The forearm of a robot arm is moved by a push rod, and this lever turns the rod's end about the shoulder axis. It sits on a reducer flange 42 mm across with seven M5 threads and a 5 mm dowel hole on a 31.5 mm circle. On the axis it holds a stub with a 17 mm shank. At 50 mm radius it holds a pin with a 14 mm shank, whose rod bearing runs from 18.7 to 30.7 mm above the flange face. The rod pulls or pushes with up to 4.9 kN, 26° off the lever's line, at a peak torque of 108 N m. An arm flank turns past 12 mm above the face, within 28 mm of the axis except where the arm runs outward; there its edge lies 8 mm off the arm's line on the lever's side, and the lever comes no nearer to that line than 33° in work, and 29° while the arm's end stop gives. At the ends of travel, pads touch the lever's sides 11 mm off its centre line, from 26 to 50 mm out. An inductive sensor looks at its tip from behind; 200 a year.

The rod acts 24.7 mm above the flange, well beside the lever, so sideways bending decides the material. The flank allows a thickness of 11 mm, which puts the rod 19.2 mm from the lever's mid-plane.

In the 22 × 11 mm neck, the 4.4 kN along the lever gives 85 N m and 192 MPa. In-plane bending adds 63 MPa and the pull 18: about 270 MPa at the corners. That leaves common aluminium no margin, so the lever is milled from 42CrMo4, which also flexes less and triggers the sensor.

The sides are straight and 22 mm apart, so they lie flat on the pads. A boss carries the pin's seat up to 17.4 mm, close under the bearing, with a 3 mm fillet at its foot where the bending enters.

The hub has a 24 mm radius, which leaves 3.5 mm outside the screws' recesses. The heads stay below the face, clear of the flank.

CAD program (CadQuery, mm):

```python
"""Crank. Stands on the far reducer's flange. It is of steel, since the push rod pulls beside its plane; its tip is the home flag."""

import math
import cadquery as cq

CRANK_L = 50
TIGHT = 0.03  # an undersize reamer, for the dowel that is pressed in
CLEAR = {2.5: 2.9, 3: 3.4, 4: 4.5, 5: 5.5, 6: 6.6}
RECESS = {2.5: 5, 3: 6, 4: 7.5, 5: 9.5, 6: 11}
OUTPUT_PCD = 31.5
OUTPUT_Y = 61
CRANK_HUB, CRANK_TIP, CRANK_T, CRANK_PIN, CRANK_FILLET, STUB_SEAT = 24, 11, 11, 14, 3, 17
FORK_OUT = 29
SEAL_GAP = 1.3
PUSH_Y = FORK_OUT + SEAL_GAP
HN1212 = (12, 18, 12, 2, 21)  # the rod's bearing: bore, outside, width, then the needles' diameter and number


def blend(eye, n, r):
    """How far from an eye's centre a hollow of radius r leaves the edge that runs at height n."""
    return math.sqrt((eye + r) ** 2 - (n + r) ** 2)


CRANK_BOSS = OUTPUT_Y - PUSH_Y - HN1212[2] - SEAL_GAP


def crank_outline():
    """A hub and an arm, whose straight flanks meet the stop pads."""
    r = 5
    neck = blend(CRANK_HUB, CRANK_TIP, r)
    share = CRANK_HUB / (CRANK_HUB + r)
    x, y = neck * share, (CRANK_TIP + r) * share  # where the hollow meets the hub
    return (
        cq.Workplane("XY")
        .moveTo(CRANK_L, -CRANK_TIP)
        .threePointArc((CRANK_L + CRANK_TIP, 0), (CRANK_L, CRANK_TIP))
        .lineTo(neck, CRANK_TIP)
        .tangentArcPoint((x, y), relative=False)
        .threePointArc((-CRANK_HUB, 0), (x, -y))
        .tangentArcPoint((neck, -CRANK_TIP), relative=False)
        .close()
    )


foot = CRANK_TIP + CRANK_FILLET
boss = (  # the boss, and the fillet at its foot
    cq.Workplane("XZ", origin=(CRANK_L, 0, 0))
    .lineTo(foot + 1, 0)
    .lineTo(foot + 1, CRANK_T)
    .lineTo(foot, CRANK_T)
    .tangentArcPoint((CRANK_TIP, CRANK_T + CRANK_FILLET), relative=False)
    .lineTo(CRANK_TIP, CRANK_BOSS)
    .lineTo(0, CRANK_BOSS)
    .close()
    .revolve(360, (0, 0), (0, 1))
    .intersect(crank_outline().extrude(CRANK_BOSS))
)

crank = (
    crank_outline()
    .extrude(CRANK_T)
    .union(boss)
    .copyWorkplane(cq.Workplane("XY", origin=(0, 0, CRANK_T)))
    .pushPoints([(0, 0)])
    .hole(STUB_SEAT)
    .polarArray(OUTPUT_PCD / 2, 45, 270, 7)
    .cboreHole(CLEAR[5], RECESS[5], 5.2)
    .pushPoints([(OUTPUT_PCD / 2, 0)])
    .hole(5 - TIGHT)
    .copyWorkplane(cq.Workplane("XY", origin=(CRANK_L, 0, CRANK_BOSS)))
    .pushPoints([(0, 0)])
    .cskHole(CRANK_PIN, CRANK_PIN + 2 * 0.3, 90)
)

result = crank
```
